Design the side skirt of a driverless truck's deck. Datum: the floor under the truck's centre, x toward the forks, y outward.

It lies on two frame edges at y = 812, with M6 threads at x = -420 and 470, z = 105 and 180, and on an end wall at x = 764, with M6 threads at y = 330 and 570, z = 130. Above z = 185, between x = -612 and -532, a pod's post backs it at y = 812 too. The frame's length varies by some millimetres, but the threads are drilled after welding, through jigs that lie on these faces. The truck's outline is (770, 260), (770, 628), (610, 818), (-620, 818), (-770, 668), and the skirt should be flush with it. The deck cover's bevel slopes down to that outline at z = 255; behind x = -380 the pod's covers stand 4 mm inside it, from z = 256. A rear panel ends at y = 620.

A scanner needs a free view from z = 213 upward between x = -500 and 570. Towing eyes screw into M10 threads at x = -420 and 470, z = 142. A glued safety edge covers z = 26 to 78 along the side and round the front corner, and its lead enters at x = -285, z = 74. A second one, on the front, covers z = 66 to 90 from y = 275 to 590. Expect knocks from pallets. 150 a year.

Between the frame's lands at 812 and the truck's outline at 818 there is room for 6 mm, and a plate that thick stands knocks. I laser-cut one strip of S235, 227 high, and fold it four times with an inside radius of 8. It is then powder coated. One piece leaves no joint under the safety edge.

Six countersunk M6 screws hold it, all above the safety edges, which end at 78 and 90 mm. They fix the side and the front only. The rear return goes round the corner and ends free at y = 624, so the frame's length doesn't strain it, and 4 mm stay open to the rear panel.

The scanner looks out through a notch from x = -506 to 573, open at the top; 185 mm of plate remain below it. Two 11 mm holes let the towing eyes through, and a 7 mm hole behind the safety edge takes its lead. The foot stands 28 above the floor.

The part in CadQuery (millimetres):

```python
"""Near skirt, on the right as one looks toward the forks: the brief's outward y is -y here."""

import cadquery as cq

Z = cq.Vector(0, 0, 1)
BODY_X, BODY_Y = 770, 818
FRONT_CUT_X, FRONT_CUT_Y, REAR_CUT = 160, 190, 150
SKIN, SKIN_BEND = 6, 8
PLATE = 20
SKIRT_FOOT = 28
DECK_Z = 300
BEVEL = 45
SKIRT_TOP = DECK_Z - BEVEL
FIT_GAP = 4  # the welded frame stands this far back from the skirts, but for the lands that they lie on
CHANNEL_OUT = 260
CHANNEL_END = -410
BULKHEADS = (CHANNEL_END - PLATE, 460)
END_WALL_Y = 620
SLOT_X, SLOT_Z = (-506, 573), 213
SKIRT_SCREWS_Z, END_SCREWS_Y, END_SCREW_Z = (105, 180), (330, 570), 130  # clear of the safety edges
TOW_Z, TOW_THREAD = 142, (10, 20)  # in each bulkhead's edge, for the two swivel eyes of a towing bridle
BUMPER_LEAD = (-285, 74)
CLEAR = {3: 3.4, 5: 5.5, 6: 6.6, 8: 9, 10: 11, 12: 13.5, 20: 22}
SUNK = {6: 13.44, 8: 17.92, 10: 22.4, 12: 26.88}  # ISO 10642 heads


def shifted(path, by):
    """The open path moved to its left."""
    points = [cq.Vector(*p) for p in path]
    normals = [Z.cross(b - a).normalized() for a, b in zip(points, points[1:])]
    pairs = zip([normals[0], *normals], [*normals, normals[-1]])
    return [(p + (m + n) * (by / (1 + m.dot(n)))).toTuple()[:2] for p, (m, n) in zip(points, pairs)]


BODY_PATH = [
    (BODY_X, -CHANNEL_OUT),
    (BODY_X, FRONT_CUT_Y - BODY_Y),
    (BODY_X - FRONT_CUT_X, -BODY_Y),
    (REAR_CUT - BODY_X, -BODY_Y),
    (-BODY_X, REAR_CUT - BODY_Y),
    (-BODY_X, -END_WALL_Y - FIT_GAP),
]


def side_skirt():
    """Lies on the front end wall, the bulkheads' edges and the pod post. Its rear return stands free, so the frame's length doesn't matter to it."""
    inner = shifted(BODY_PATH, -SKIN)
    skirt = (
        cq.Workplane("XY", origin=(0, 0, SKIRT_FOOT))
        .polyline([*BODY_PATH, *inner[::-1]])
        .close()
        .extrude(SKIRT_TOP - SKIRT_FOOT)
    )
    middle = (SKIRT_FOOT + SKIRT_TOP) / 2
    for path, radius in ((BODY_PATH, SKIN_BEND + SKIN), (inner, SKIN_BEND)):
        for corner in path[1:-1]:
            skirt = skirt.edges("|Z").edges(cq.NearestToPointSelector((*corner, middle))).fillet(radius)

    side = cq.Workplane("XZ", origin=(0, -BODY_Y, 0))
    end = cq.Workplane("YZ", origin=(BODY_X, 0, 0))

    slot_top = SKIRT_TOP + 20
    slot = (
        side.center(sum(SLOT_X) / 2, (SLOT_Z + slot_top) / 2)
        .rect(SLOT_X[1] - SLOT_X[0], slot_top - SLOT_Z)
        .extrude(-SKIN)
        .edges("|Y")
        .fillet(6)
    )
    skirt = skirt.cut(slot)

    skirt = (
        skirt.copyWorkplane(side)
        .pushPoints([(x + PLATE / 2, z) for x in BULKHEADS for z in SKIRT_SCREWS_Z])
        .cskHole(CLEAR[6], SUNK[6], 90, SKIN)
    )
    skirt = (
        skirt.copyWorkplane(end)
        .pushPoints([(-y, END_SCREW_Z) for y in END_SCREWS_Y])
        .cskHole(CLEAR[6], SUNK[6], 90, SKIN)
    )
    skirt = (
        skirt.copyWorkplane(side)
        .pushPoints([(x + PLATE / 2, TOW_Z) for x in BULKHEADS])
        .hole(CLEAR[TOW_THREAD[0]], SKIN)
    )
    return skirt.copyWorkplane(side).pushPoints([BUMPER_LEAD]).hole(7, SKIN)


result = side_skirt()
```
